Two thrust bearings hold the worm of a rotary stage, and this ring clamps their outer rings into the worm carrier against up to 300 N. Measured outward from the bearings' outer face, the carrier ends at 5 mm, and its M16 x 0.5 thread runs from 0.8 mm to that end. The outer rings are 15 mm outside and 12.2 mm in bore. The inner rings, 8.8 mm outside, turn at 600 rpm with an 8.2 mm sleeve that passes through the retainer. A turning nut, 15 mm across, begins at 6.9 mm, and beyond the carrier there is room for 17 mm diameter. The bearing pair may be up to 0.5 mm narrower than nominal and must still be clamped. Grease should stay in. We need 400 a year.

The retainer is a threaded ring, turned from 303 stainless. Nose and thread are cut in one chucking, so it presses the bearing squarely.

The plain nose is 14.8 mm across and 2.1 mm long. With a pair 0.5 mm narrow, the ring's thread starts 1.6 mm from the nominal bearing face, still short of the end of the carrier's thread at 0.8 mm, so it clamps.

The nose touches only the outer ring: a 12.2 mm recess, 0.5 mm deep, keeps the rest clear of the turning inner ring. Behind it the bore closes to 8.6 mm, which leaves 0.2 mm round the sleeve as a gap seal.

At 6.4 mm long, the ring stops 0.5 mm short of the nut. Two holes 1.5 mm wide in its outer face take a pin spanner.

The model, in CadQuery:

```python
"""Bearing retainer."""

import cadquery as cq

EDGE = 0.3  # broken edge
RING_EDGE = 0.2
CARRIER_L = 77
WORM_FLANGE_T = 1.1
WORM_INNER_D = 8.2
WORM_FLOAT = 0.3  # under the flange of the worm's third bearing, at the carrier's far end, which slides as the carrier warms and takes no thrust
WORM_BEARING_X = CARRIER_L / 2 + WORM_FLOAT + WORM_FLANGE_T  # from the carrier's middle to that bearing's outer face; retainer and sleeve end as far out at this end
THRUST_D, THRUST_W, THRUST_SEAT = 15, 5, 15  # a matched pair of 719/6 back to back, at the motor end
THRUST_OUTER_BORE = 12.2
THRUST_X = CARRIER_L / 2 - THRUST_SEAT
RETAINER_X = THRUST_X + 2 * THRUST_W
RETAINER_L = WORM_BEARING_X - RETAINER_X  # it clamps the outer rings; the sleeve inside it, as long, clamps the inner ones
RETAINER_D = 16
RETAINER_NOSE = 2.1
RETAINER_RECESS = 0.5
RETAINER_BORE = WORM_INNER_D + 0.4  # gap seal round the sleeve
RETAINER_PIN_R, RETAINER_PIN_D, RETAINER_PIN_DEPTH = 6, 1.5, 2  # for a pin spanner


def chamfered(*corners):
    """A turned contour from its corners (diameter, z) or (diameter, z, chamfer), as (radius, z) points."""
    points = [cq.Vector(c[0] / 2, c[1]) for c in corners]
    contour = []
    for k, (point, corner) in enumerate(zip(points, corners)):
        beside = (points[k - 1], points[(k + 1) % len(points)])
        contour += [point + (p - point).normalized() * corner[2] for p in beside] if len(corner) > 2 else [point]
    return [(p.x, p.y) for p in contour]


RETAINER_SECTION = chamfered(
    (THRUST_OUTER_BORE, 0, RING_EDGE), (THRUST_D - 0.2, 0, RING_EDGE), (THRUST_D - 0.2, RETAINER_NOSE), (RETAINER_D, RETAINER_NOSE, EDGE),
    (RETAINER_D, RETAINER_L, EDGE), (RETAINER_BORE, RETAINER_L), (RETAINER_BORE, RETAINER_RECESS, RING_EDGE), (THRUST_OUTER_BORE, RETAINER_RECESS))

retainer = (
    cq.Workplane("XZ")
    .polyline(RETAINER_SECTION).close()
    .revolve(360, (0, 0), (0, 1))
    .faces(">Z").workplane(origin=(0, 0, 0))
    .polarArray(RETAINER_PIN_R, 0, 360, 2)
    .hole(RETAINER_PIN_D, RETAINER_PIN_DEPTH)
)

result = retainer
```
